A compound gear for the third and fourth stages of a servo's train; 200,000 a year, greased, inside a sealed case. It turns freely on a fixed, hardened 1.5 mm pin. z = 0 is the 2.5 mm thrust face below it; a boss of the cover stands above at z 8.75.

It is driven by an acetal pinion: 8 teeth, module 0.5, 22.5°, shift +0.4, tip 5.3, 9.0 away, z 5.5 to 9.0, at 3.5:1. Under that pinion is a drum 10.2 across, up to z 5.5.

On the opposite side, 10.8 away, it drives an acetal wheel: 27 teeth, module 0.6, 22.5°, shift -0.2, tip 17.04, z 0 to 5.5, at 3:1. That wheel's shaft is 6.6 across above its teeth.

At stall the teeth carry 30 N from the driver and 73 N at the driven wheel. The gear is lowered into mesh last.

Both mates are acetal, so this gear is glass-filled PBT: an unlike pair at each mesh, and the stiffest teeth where 73 N acts.

The drum and the large wheel fill the lower space, so the gear's own wheel sits on top and its pinion points down. The pinion has 9 teeth and is 5.85 long, enough to cover the 5.5 face. Its lower tooth ends are bevelled, so that it slides into mesh. The wheel has 28 teeth, 14.55 across and 2.8 thick, and passes the shaft beside it with about 0.2 to spare.

A ring-shaped recess 1.2 deep in the top leaves a 1.6 web, which evens out the walls. The gate sits in its floor, clear of the thrust face. The bore is 1.55, with a lead-in at each end. At 8.65 high the gear can float only 0.1 from its place. Both rings of teeth and the bore lie in one mould half and so run true to each other.

The model, in build123d:

```python
"""Third gear."""

import math
from collections import namedtuple
from build123d import *

PAD_DRAFT = 5
LEAD_IN = 0.3
ROOT_R = 0.4
Stage = namedtuple("Stage", "module pinion wheel shift angle pinion_addendum wheel_addendum backlash")
# Root stresses at stall are pinion / wheel, with the notched values in brackets
STAGE_3 = Stage(0.5, 8, 28, 0.4, 22.5, 0.9, 0.95, 0.1)  # acetal on PBT-GF30, 30 N: 36 / 51 (65 / 79) MPa
STAGE_4 = Stage(0.6, 9, 27, 0.2, 22.5, 0.9, 0.9, 0.08)  # PBT-GF30 on acetal, 73 N: 41 / 42 (70 / 71) MPa
ROOT_CLEARANCE, ROOT_HEIGHT = 0.2, 0.45  # under the mate's tip, and of the full-round root, in modules
centres = lambda stage: stage.module * (stage.pinion + stage.wheel) / 2
CENTRE_PIN_D = 1.5
BORE_PLAY = 0.05
FACE_GAP = 0.35
GEAR_3_FACE = 2.8
OUTPUT_FACE = 5.5
GEAR_3_H = OUTPUT_FACE + FACE_GAP + GEAR_3_FACE
GEAR_3_RIM_D, GEAR_3_WEB, GEAR_3_HUB_D = 10.2, 1.6, 4.2


def up(z, x=0):
    """A sketch plane at height z that faces up."""
    return Plane((x, 0, z), x_dir=(1, 0, 0), z_dir=(0, 0, 1))


def down(z, x=0):
    """A sketch plane at height z that faces down."""
    return Plane((x, 0, z), x_dir=(1, 0, 0), z_dir=(0, 0, -1))


def slope(degrees):
    return math.tan(math.radians(degrees))


def polar(radius, angle):
    return radius * math.cos(angle), radius * math.sin(angle)


def level_edges(builder, z):
    return builder.edges().filter_by(Plane.XY).filter_by_position(Axis.Z, z - 0.01, z + 0.01)


def pinion_radius(stage):
    return stage.module * (stage.pinion / 2 + stage.shift + stage.pinion_addendum)


def wheel_radius(stage):
    return stage.module * (stage.wheel / 2 - stage.shift + stage.wheel_addendum)


def toothed(stage, teeth, shift, tip, mate_tip, phase):
    """An involute gear in plan with full-round roots; at phase 0 a tooth points to +x, at 0.5 a gap."""
    module, angle = stage.module, math.radians(stage.angle)
    involute = lambda a: math.tan(a) - a
    base, root = module * teeth / 2 * math.cos(angle), centres(stage) - mate_tip - ROOT_CLEARANCE * module
    half_gap = lambda r: (math.pi / 2 - 2 * shift * math.tan(angle) + stage.backlash / 2) / teeth - involute(angle) + involute(math.acos(base / r))
    foot, past = max(base, root + ROOT_HEIGHT * module), tip + 0.05 * module
    radii = [foot + (past - foot) * (k / 5) ** 1.5 for k in range(6)]
    left, right = ([polar(r, side * half_gap(r)) for r in radii] for side in (1, -1))
    with BuildSketch() as gap:
        with BuildLine():
            Spline(*left)
            ThreePointArc(left[0], (root, 0), right[0])
            Spline(*right)
            Polyline(right[-1], (past + module / 2, 0), left[-1])
        make_face()
    with BuildSketch() as plan:
        Circle(tip)
        with PolarLocations(0, teeth, start_angle=(0.5 + phase) * 360 / teeth):
            add(gap.sketch, mode=Mode.SUBTRACT)
    return plan.sketch


def pinion(stage, toward=0):
    """A pinion with a gap toward its wheel, which stands at that angle."""
    return toothed(stage, stage.pinion, stage.shift, pinion_radius(stage), wheel_radius(stage), phase=(0.5 + toward * stage.pinion / 360) % 1)


def wheel(stage, toward=180):
    """A wheel with a tooth toward its pinion, which stands at that angle."""
    return toothed(stage, stage.wheel, -stage.shift, wheel_radius(stage), pinion_radius(stage), phase=toward * stage.wheel / 360 % 1)


def gear_bore(pin_d, low, high):
    """The running bore of a compound gear, with a lead-in at each end."""
    r, lead = (pin_d + BORE_PLAY) / 2, LEAD_IN * slope(30)
    with BuildPart() as bore:
        with BuildSketch(Plane.XZ):
            Polygon((0, low), (r + lead, low), (r, low + LEAD_IN), (r, high - LEAD_IN), (r + lead, high), (0, high), align=None)
        revolve(axis=Axis.Z)
    return bore.part


wheel_z, tip = GEAR_3_H - GEAR_3_FACE, pinion_radius(STAGE_4)
with BuildPart() as gear:
    extrude(pinion(STAGE_4), amount=wheel_z)
    with BuildSketch(Plane.XZ):  # the teeth slide into mesh
        Polygon((tip - 2 * LEAD_IN, 0), (tip + LEAD_IN, 0), (tip + LEAD_IN, 1.5 * LEAD_IN), align=None)
    revolve(axis=Axis.Z, mode=Mode.SUBTRACT)
    extrude(up(wheel_z) * wheel(STAGE_3), amount=GEAR_3_FACE)
    with BuildSketch(down(GEAR_3_H)):
        Circle(GEAR_3_RIM_D / 2)
    extrude(amount=GEAR_3_FACE - GEAR_3_WEB, taper=PAD_DRAFT, mode=Mode.SUBTRACT)
    with BuildSketch(up(wheel_z + GEAR_3_WEB)):
        Circle(GEAR_3_HUB_D / 2)
    extrude(amount=GEAR_3_FACE - GEAR_3_WEB, taper=PAD_DRAFT)
    fillet(level_edges(gear, wheel_z + GEAR_3_WEB), ROOT_R)
    add(gear_bore(CENTRE_PIN_D, 0, GEAR_3_H), mode=Mode.SUBTRACT)

result = gear.part
```
